Design the upright shaft between a sweeper's steering column and its steering chain. Heights are from the chain's middle, upward positive.

At the bottom a 13-tooth sprocket sits on the shaft, with its hub reaching down to −20 mm and a 5 mm cross pin at −13. Two flanged ball bearings with 5/8 in bores and grub screws hold the shaft at 21 and 467 mm. At the top a universal joint, which works at an angle of 40 degrees, takes it in a 5/8 in bore from 510 to 542 mm, with a 5 mm cross pin at 524. The two pins are parallel.

The shaft carries 17 N m at most, and the chain then pulls sideways with 870 N. The shaft turns a little over one turn each way, by hand. It passes from the dusty underside into a closed tower. We need 1,200 a year.

Every part on this shaft has a 5/8 in bore, so bright C45 bar of the same nominal size, 15.875 mm, needs no turned steps. It is sawn to 562 mm, from the underside of the sprocket's hub to the end of the joint's bore.

The bending moment is greatest at the lower bearing, because the chain pulls 21 mm below it. Bending there is 870 × 21 / 393 = 46 MPa and torsion 17,000 / 786 = 22 MPa, about 60 MPa together, which C45 takes easily. The pin holes see torsion of about 31 MPa on the section that they leave. The upper one is also bent, because the joint works at 40 degrees and puts up to 17 × tan 40° = 14 N m across the shaft. That is at most 14,300 / 183 = 78 MPa beside the hole and about 95 MPa with the torsion, the highest stress in the shaft. C45 takes this too.

Both ends have a 1 mm chamfer, so the shaft enters bearings and joint without scraping them. Two 5 mm holes go straight through for the spring pins. They are drilled in the same direction, so both can be made in one clamping. Zinc plating covers the end that hangs in the dust. At 5 to 8 µm thick it adds up to 0.016 mm to the diameter, and a full 15.875 mm bar might then not enter the bearings. So the bar must be ordered at 15.82 to 15.85 mm before plating.

The part in FreeCAD (millimetres):

```python
"""Steering shaft. z = 0 is the chain's middle."""

import FreeCAD as App
import Part
from FreeCAD import Vector

X = Vector(1, 0, 0)
PLATE = 4.76
HEAVY = 6.35
THICK = 9.53
LEAD_IN = 1  # chamfer on the ends of shafts
FLOOR_Z = 380
UNDER_Z = FLOOR_Z - HEAVY
JOINT_Z = 910
SLEW_H = 22
SLEW_STEP = 2
SLEW_Z = UNDER_Z - SLEW_H - SLEW_STEP
CHAIN_Z = SLEW_Z - THICK - PLATE / 2
SHAFT_D = 15.875
SPROCKET_HUB = 20
SPROCKET_PIN = 13
JOINT_GAP = 30
JOINT_PIN = 48


def drill(shape, diameter, points, way, depth):
    """Holes of one diameter through one wall: they start at the points and run along way."""
    way = Vector(way).normalize()
    drills = [Part.makeCylinder(diameter / 2, depth + 1, p - way * 0.5, way) for p in points]
    return shape.cut(drills)


def rod(diameter, start, end):
    """A cylinder from one point to another."""
    way = end - start
    return Part.makeCylinder(diameter / 2, way.Length, start, way)


shaft = rod(SHAFT_D, Vector(0, 0, -SPROCKET_HUB), Vector(0, 0, JOINT_Z - JOINT_GAP - CHAIN_Z))
shaft = shaft.makeChamfer(LEAD_IN, [e for e in shaft.Edges if isinstance(e.Curve, Part.Circle)])
shaft = drill(shaft, 5, [Vector(10, 0, -SPROCKET_PIN)], -X, 20)
shaft = drill(shaft, 5, [Vector(10, 0, JOINT_Z - JOINT_PIN - CHAIN_Z)], -X, 20)

result = shaft
Part.show(result)
```
